Background: a container carrier's axle housing is a welded box. Its top and bottom are bent straps, common to driven and undriven axles. You design the upright side of an undriven one; 240 a year.

Datum is the axle's centre.

- The straps are 200 wide and 20 thick. Their inner faces lie 80 above and below the centre from 290 outward, and 205 above and below it within 160. The bends' radii on that face are 80 at 290 and 60 at 160.
- End plates close the box at 720 each side, but for a 60 hole in each. Each strap has a 24 hole in its middle; the lower one is the box's drain.
- A wheel puts up to 136 kN on the axle 1,115 out, when the container stands as far off centre as the vehicle allows; the springs carry it 430 out.
- A wheel that hits something may push back with 65 kN. Reckon as if the axle were held lengthwise only at its middle.
- Road spray and salt.

The side fills the space between the straps, so its outline follows them: 1,440 long, 160 high along the ends and 410 in the middle. It is laser-cut from 20 mm S355, which welds to the straps without a change of steel.

At the springs the wheel's load gives 136 x 0.685 = 93 kNm. With two such sides the box has a section modulus of 787,000 mm³, so the stress is 118 MPa. Shear in the sides is only 136,000 / (2 x 20 x 160) = 21 MPa. The thickness helps more when a wheel is pushed back: 65 kN gives 72 kNm at the axle's middle, and about 90 MPa there.

The outer faces of a pair stand 180 apart, which leaves a ledge of 10 on each strap for the outside weld.

There is a 200 hole in the middle, where the plate is tallest; 105 remains above and below it. Salt spray gets in by it and runs out at the lower strap's drain, so the welded box must be painted inside too, through this hole.

The part in build123d (millimetres):

```python
"""Free axle side."""

import functools
import math
import re
from build123d import *

AXLE_END = 720
AXLE_H = 200
AXLE_T = 20
AXLE_FACE = 90
BANJO_H = 225
BANJO_Y = (160, 290)
BANJO_R = 60
S355 = "structural steel S355"
BLACK = "#1d1f24 paint"
PIECES = {}


def listed(entry):
    """Enters the piece that a make_ function builds in the parts list."""
    def enter(make):
        name = re.sub(r"\bm(?=\d)", "M", make.__name__[5:].replace("_", " ").capitalize())
        PIECES[name] = entry if "bought" in entry else {"folder": make.__name__[5:], **entry}
        return functools.cache(make)
    return enter


def made(material, finish, **more):
    return listed({"material": material, "finish": finish, **more})


CUT = Mode.SUBTRACT


def spot(axis, point, level):
    u, v = point[:2]
    return {"X": (level, u, v), "Y": (u, level, v), "Z": (u, v, level)}[axis[-1]]


def toward(way):
    return Vector(spot(way, (0, 0), -1 if way[0] == "-" else 1)) if isinstance(way, str) else Vector(way).normalized()


def sketch_plane(axis, level):
    return {"X": Plane.YZ.offset(level), "Y": Plane.XZ.offset(-level), "Z": Plane.XY.offset(level)}[axis]


def closed(runs):
    """A face from runs of one point (a corner) or three (an arc), joined by straight lines."""
    edges = []
    for run, after in zip(runs, [*runs[1:], runs[0]]):
        if len(run) == 3:
            edges.append(Edge.make_three_point_arc(*run))
        if (Vector(run[-1]) - Vector(after[0])).length > 1e-6:
            edges.append(Edge.make_line(run[-1], after[0]))
    face = Face(Wire(edges))
    return face if face.normal_at().Z > 0 else -face


def outline(points):
    """A face through corners (u, v) or (u, v, radius)."""
    if isinstance(points, Face):
        return points
    runs = []
    for k, point in enumerate(points):
        here, r = Vector(point[:2]), point[2] if len(point) > 2 else 0
        back, on = ((Vector(p[:2]) - here).normalized() for p in (points[k - 1], points[(k + 1) % len(points)]))
        half = math.radians(back.get_angle(on)) / 2
        runs.append([here + back * (r / math.tan(half)), here + (back + on).normalized() * (r / math.sin(half) - r), here + on * (r / math.tan(half))] if r else [here])
    return closed(runs)


def prism(axis, points, start, end, mode=Mode.ADD):
    with BuildSketch(sketch_plane(axis, start)) as section:
        add(outline(points))
    extrude(section.sketch, amount=end - start, dir=toward(axis), mode=mode)


def pegs(axis, points, d, start, end, mode=Mode.ADD):
    with BuildSketch(sketch_plane(axis, start)) as section:
        with Locations(*points):
            Circle(d / 2)
    extrude(section.sketch, amount=end - start, dir=toward(axis), mode=mode)


def holes(axis, points, d, start, end):
    pegs(axis, points, d, start, end, CUT)


CENTRE = [(0, 0)]
STRAP_LINE = [(-AXLE_END, AXLE_H / 2 - AXLE_T), (-BANJO_Y[1], AXLE_H / 2 - AXLE_T, BANJO_R + AXLE_T), (-BANJO_Y[0], BANJO_H - AXLE_T, BANJO_R),
              (BANJO_Y[0], BANJO_H - AXLE_T, BANJO_R), (BANJO_Y[1], AXLE_H / 2 - AXLE_T, BANJO_R + AXLE_T), (AXLE_END, AXLE_H / 2 - AXLE_T)]


def axle_side():
    prism("X", [*STRAP_LINE, *((-p[0], -p[1], *p[2:]) for p in STRAP_LINE)], AXLE_FACE - AXLE_T, AXLE_FACE)


@made(S355, BLACK)
def make_free_axle_side():
    with BuildPart() as side:
        axle_side()
        holes("X", CENTRE, 200, 0, AXLE_FACE)
    return side.part


result = make_free_axle_side()
```
